A 14 mm wide camera sits in the nose of a racing quadcopter and must tilt from 25° to 45° upward about a cross axis 31 mm ahead of the craft's middle and 10 mm above the frame; its sides have M2 threads 2.8 mm deep for 5 mm screws, and its 12.6 mm lens barrel ends 11.5 mm ahead of the axis. This housing protects and holds it, standing on the frame over two posts, 3.5 mm across and 16 high, at 19 mm ahead and ±8 to the sides, with M2 screws from above, and over two 2 × 8 mm screws that come up through the 2 mm frame at 32 ahead and ±9.2. Electronics reach in from behind to 22 mm ahead of the middle: boards up to 8 mm high, whose square corner points ahead and is 13.2 mm wide at 16 ahead, and on the centre line an upright M2 screw, 18 ahead, that ends 14 mm up. Propeller tips sweep 15.6 mm from the centre line, and 200 housings are needed a year.

The housing is a hollow shape with a tilted window, needed 200 times a year, so it is printed in PA12, which bends before it breaks.

The camera is clamped between two bosses on the cheeks, each 2.7 mm thick with its boss, which leaves 2.3 mm of each 5 mm screw in its thread. The window follows the barrel's sweep, and its upper end stops the tilt at 50°. The sloping roof stops the case at 20°. The window's lower lip is cut back, so the camera goes in from below with its lens fitted.

Bores of 3.8 mm slip over the posts, under caps of 1.6 mm. Two 1.7 mm pilot holes, 7 mm deep, take the 6 mm of screw that stands above the frame. A gabled opening at the back clears the electronics. At 22.4 mm wide, the housing stays clear of the propellers' sweep.

CAD program (CadQuery, mm):

```python
"""Camera pod. The nose points to -x; x and y count from the craft's middle, z from the frame's top."""

import math
import cadquery as cq

M2_CLEAR = 2.2
STANDOFF_L = 16
FRONT_POST, REAR_POST = (-19, 8), (41, 7)
POSTS = [(x, side * y) for x, y in (FRONT_POST, REAR_POST) for side in (1, -1)]
HEAD_PASS = 4.2
NOSE_END, NOSE_HALF = -44.6, 11.2
NOSE, NOSE_CHEEK = (NOSE_END, 9.2, 1.5), (-34, NOSE_HALF, 15)  # flush with the frame's nose, so that the frame takes a head-on blow
POD_SCREWS = [(-32, side * 9.2) for side in (1, -1)]
PIVOT_X, PIVOT_Z, TILT, TILT_LOW, TILT_HIGH = -31, 10, 45, 20, 50
CASE_W = 14
CASE_FRONT = 2.5
BARREL_D = 12.6
BARREL_END = 11.5
BARREL_EDGE = 0.8
POD_REAR, POD_NOSE, POD_STEP = -16, NOSE_END, -24.2
POD_PLAN = [NOSE, NOSE_CHEEK, (-26, NOSE_HALF, 15), (POD_REAR, 10.8, 1)]
POD_H, POD_FACE, POD_SHOULDER, POD_WALL, CAP_T = 19.2, 6.8, (8.2, 3), 1.4, 1.6
POD_RIDGE_FOOT, POD_RIDGE_TOP, POD_RIDGE_H = (7.5, POD_REAR - 0.3, 0.8), (6.4, -20.2, 2), 1.5
POD_ROOM_REAR, POD_DOOR_HALF, POD_NOTCH, WINDOW_PLAY, STOP_PLAY = -22.2, 5.1, 23, 0.3, 0.1
POD_PILOT = 1.7
POD_PILOT_DEPTH = 7
POST_BORE, CHEEK_T, CHEEK_PLAY, CHEEK_BOSS_D = 3.8, 2.7, 0.3, 6


def polar(r, angle):
    return r * math.cos(math.radians(angle)), r * math.sin(math.radians(angle))


def mirrored(half):
    """A whole outline from the corners (x, y) or (x, y, radius) on one side of the x axis."""
    return half + [(x, -y, *r) for x, y, *r in reversed(half) if y]


def outline(corners):
    """A closed wire through rounded corners (x, y, radius)."""
    points, bends = [cq.Vector(x, y) for x, y, _ in corners], []
    for before, point, after, (*_, r) in zip(points[-1:] + points, points, points[1:] + points[:1], corners):
        back, on = (before - point).normalized(), (after - point).normalized()
        reach = r / math.tan(back.getAngle(on) / 2)
        bends.append((point + back * reach, point + on * reach))
    wire = cq.Workplane("XY").moveTo(bends[-1][1].x, bends[-1][1].y)
    for start, end in bends:
        wire = wire.lineTo(start.x, start.y).tangentArcPoint((end.x, end.y), relative=False)
    return wire.close()


def profile(*points):
    """A section in the XZ plane through points (x or radius, z)."""
    return cq.Workplane("XZ").polyline(points).close()


def lens_plane(tilt):
    """Through the camera's pivot, square to the lens."""
    ahead, up = polar(1, tilt)
    return cq.Plane(origin=(PIVOT_X, 0, PIVOT_Z), xDir=(0, 1, 0), normal=(-ahead, 0, up))


def face_x(z, depth):
    return PIVOT_X + (z - PIVOT_Z) - depth * math.sqrt(2)


def face_z(x, depth):
    return PIVOT_Z + (x - PIVOT_X) + depth * math.sqrt(2)


def stop_z(x):
    """The case's top lies against this slope at the lowest tilt."""
    ahead, up = polar(1, TILT_LOW)
    return PIVOT_Z + (CASE_W / 2 + STOP_PLAY - (x - PIVOT_X) * up) / ahead


half, deck_top = NOSE_HALF, STANDOFF_L + CAP_T
roof_half, shoulder = POD_SHOULDER
inner, ceiling, barrel = POD_FACE - POD_WALL, POD_H - POD_WALL, BARREL_D / 2

pod = outline(mirrored(POD_PLAN)).extrude(POD_H)
side = profile((POD_NOSE, 0), (POD_NOSE, face_z(POD_NOSE, POD_FACE)), (face_x(POD_H, POD_FACE), POD_H), (POD_STEP, POD_H), (POD_STEP, deck_top), (POD_REAR, deck_top), (POD_REAR, 0))
pod = pod.intersect(side.extrude(half + 1, both=True))

# chamfered shoulders
front = (
    cq.Workplane("YZ")
    .polyline([(-half - 1, 0), (half + 1, 0), (half + 1, POD_H - shoulder - 1), (roof_half, POD_H), (-roof_half, POD_H), (-half - 1, POD_H - shoulder - 1)])
    .close()
    .extrude(POD_NOSE)
)
pod = pod.intersect(front)

(foot_root, *foot_tip), (top_root, *top_tip) = POD_RIDGE_FOOT, POD_RIDGE_TOP
ridge = (
    cq.Workplane("XY", origin=(0, 0, deck_top))
    .polyline(mirrored([(POD_STEP, foot_root), tuple(foot_tip)]))
    .close()
    .workplane(offset=POD_RIDGE_H)
    .polyline(mirrored([(POD_STEP, top_root), tuple(top_tip)]))
    .close()
    .loft()
)
pod = pod.union(ridge)

chin, step, lintel = POD_NOSE + POD_WALL, POD_STEP - POD_WALL, deck_top - POD_WALL
room = profile((chin, 0), (chin, face_z(chin, inner)), (face_x(ceiling, inner), ceiling), (step, ceiling), (step, stop_z(step)), (POD_ROOM_REAR, stop_z(POD_ROOM_REAR)), (POD_ROOM_REAR, 0))
pod = pod.cut(room.extrude(CASE_W / 2 + CHEEK_PLAY, both=True))

for way in (1, -1):  # the camera bears on two bosses, whose slopes lead it in
    boss = cq.Solid.makeCone(
        CHEEK_BOSS_D / 2,
        CHEEK_BOSS_D / 2 + 2 * CHEEK_PLAY,
        CHEEK_PLAY,
        pnt=cq.Vector(PIVOT_X, way * CASE_W / 2, PIVOT_Z),
        dir=cq.Vector(0, way, 0),
    )
    pod = pod.union(cq.Workplane(obj=boss))

door = (
    cq.Workplane("XY")
    .polyline(mirrored([(POD_ROOM_REAR, POD_DOOR_HALF), (POD_DOOR_HALF - POD_NOTCH, POD_DOOR_HALF), (POD_REAR + 1, POD_NOTCH + POD_REAR + 1)]))
    .close()
    .extrude(lintel)
)
gable = cq.Workplane("YZ").polyline([(-lintel, 0), (lintel, 0), (0, lintel)]).close().extrude(POD_ROOM_REAR)
pod = pod.cut(door.intersect(gable))  # clears the controller's front corner

# The window is the barrel's sweep: its upper end stops the tilt
ahead, aside = polar(1, (TILT_HIGH - TILT_LOW) / 2)
sections = [
    cq.Workplane(lens_plane((TILT_LOW + TILT_HIGH) / 2))
    .workplane(offset=depth)
    .slot2D(2 * (depth * aside + barrel + STOP_PLAY) / ahead, 2 * (barrel + WINDOW_PLAY), 90)
    .val()
    for depth in (CASE_FRONT, 2 * BARREL_END)
]
pod = pod.cut(cq.Workplane(obj=cq.Solid.makeLoft(sections, True)))

# its lower lip is cut back, so that the camera comes in from below with its lens on
ahead, up = polar(1, TILT)
lip = (
    cq.Workplane("XY", origin=(PIVOT_X - (BARREL_END - BARREL_EDGE) * ahead, 0, 0))
    .ellipse(barrel * up + WINDOW_PLAY, barrel + WINDOW_PLAY)
    .extrude(POD_H)
)
pod = pod.cut(lip)

pod = pod.cut(cq.Workplane("XY").pushPoints(POD_SCREWS).circle(POD_PILOT / 2).extrude(POD_PILOT_DEPTH))
pod = pod.cut(cq.Workplane("XY").pushPoints(POSTS[:2]).circle(POST_BORE / 2).extrude(STANDOFF_L))
pod = pod.cut(cq.Workplane("XY").pushPoints(POSTS[:2]).circle(M2_CLEAR / 2 + 0.1).extrude(POD_H))

for way in (1, -1):
    cheek = cq.Plane(origin=(PIVOT_X, way * (CASE_W / 2 + CHEEK_T), PIVOT_Z), xDir=(1, 0, 0), normal=(0, way, 0))
    pod = pod.cut(cq.Workplane(cheek).circle(HEAD_PASS / 2).extrude(half))
    pod = pod.cut(cq.Workplane(cheek).circle(M2_CLEAR / 2 + 0.1).extrude(CHEEK_T, both=True))

result = pod
```
